- Holds the fixed half of the oil seal beside a small roller that carries a crawler track's upper run.
- Datum: the upright face of the roller's bracket, on the shaft's axis.
- Shaft: seat 35.06 mm across. A flange on it, 44 mm across, clamps this part against the bracket with up to 100 kN.
- Face seal 60 × 74 × 21: its running faces meet 25 mm from the datum. The fixed housing starts 1 mm short of them. It is 78 mm across and 11 mm deep, with a 10° ramp and a 0.4 mm retaining lip.
- The turning roller starts 26 mm from the datum and is 90 mm across there.
- Oil inside, mud outside, and no leak along the shaft.
- 400 a year.

Everything here is round about the shaft, so it is turned from S355. The collar doesn't turn or wear, and needs no hardening.

It is 24 mm long, from the bracket to the housing's mouth. The housing takes 11 of that and leaves a 13 mm floor for the shaft's flange to clamp. Allowing for the bore's chamfer, the flange bears on a ring of 37 to 44 mm. So 100 kN gives 225 MPa, below yield.

The 35 mm bore is a press fit of 0.06 mm and goes on with sealant, which closes the way along the shaft. A 1 mm chamfer at the floor leads the shaft in.

Outside, 88 mm leaves a 5 mm wall round the seal and stays just inside the roller's own end, so the collar shows no step to the mud. The edge at the bracket is chamfered by 1 mm.

The part in build123d (millimetres):

```python
"""Carrier collar. Holds the fixed half of the face seal; it is pressed onto the shaft with sealant.

z runs along the shaft from the bracket toward the roller; the bracket's face, the brief's datum, lies at z = -101.
"""

from math import radians, tan
from build123d import *

LEAD_IN = 1
SEAL_GAP, SEAL_DEPTH, SEAL_ROOM, SEAL_ENTRY, SEAL_LIP, SEAL_LIP_L, SEAL_LAND, SEAL_RAMP = 2, 11, 9, 0.8, 0.4, 1.5, 1, 10
BUSH_FLANGE_W = 4.5
BOSS_PLAY = 3
ROLLER_BUSH_D = 48
CARRIER_HALF = 75
POST_OUT = -141
POST_T = 40
CARRIER_COLLAR_D, CARRIER_SEAL_AT = 88, CARRIER_HALF + SEAL_GAP / 2
CARRIER_SEAT_D = 35


def turned(profile):
    """The half section of a round piece about z, from (radius, z) corners."""
    with BuildSketch(Plane.XZ) as section:
        Polygon(*profile, align=None)
    return section.sketch


def thrust_d(seat):
    """Across the flange of a lower track roller's bush, from the bush's seat; this collar takes the same face seal as those rollers."""
    return seat + 2 * BUSH_FLANGE_W


def seal_bore(seat):
    return thrust_d(seat) + BOSS_PLAY


def seal_housing(seat, faces, way=1):
    """From the mouth to the floor of a housing that opens toward way; the seal's lapped faces meet at z = faces."""
    r, back = seal_bore(seat) / 2 + SEAL_ROOM, SEAL_LIP_L + SEAL_LAND
    corners = [(r - SEAL_LIP + SEAL_ENTRY, 0), (r - SEAL_LIP, SEAL_ENTRY), (r - SEAL_LIP, SEAL_LIP_L), (r, SEAL_LIP_L), (r, back), (r - (SEAL_DEPTH - back) * tan(radians(SEAL_RAMP)), SEAL_DEPTH)]
    return [(x, faces - way * (SEAL_GAP / 2 + depth)) for x, depth in corners]


POST_FACE = POST_OUT + POST_T
SHELL_HOUSING, COLLAR_HOUSING = (seal_housing(ROLLER_BUSH_D, -CARRIER_SEAL_AT, way) for way in (-1, 1))
COLLAR_FLOOR = COLLAR_HOUSING[-1][1]
COLLAR_BORE = [(CARRIER_SEAT_D / 2 + LEAD_IN, COLLAR_FLOOR), (CARRIER_SEAT_D / 2, COLLAR_FLOOR - LEAD_IN), (CARRIER_SEAT_D / 2, POST_FACE)]
COLLAR_RIM = [(CARRIER_COLLAR_D / 2 - LEAD_IN, POST_FACE), (CARRIER_COLLAR_D / 2, POST_FACE + LEAD_IN), (CARRIER_COLLAR_D / 2, COLLAR_HOUSING[0][1])]

with BuildPart() as collar:
    revolve(turned(COLLAR_HOUSING + COLLAR_BORE + COLLAR_RIM), Axis.Z)

result = collar.part
```
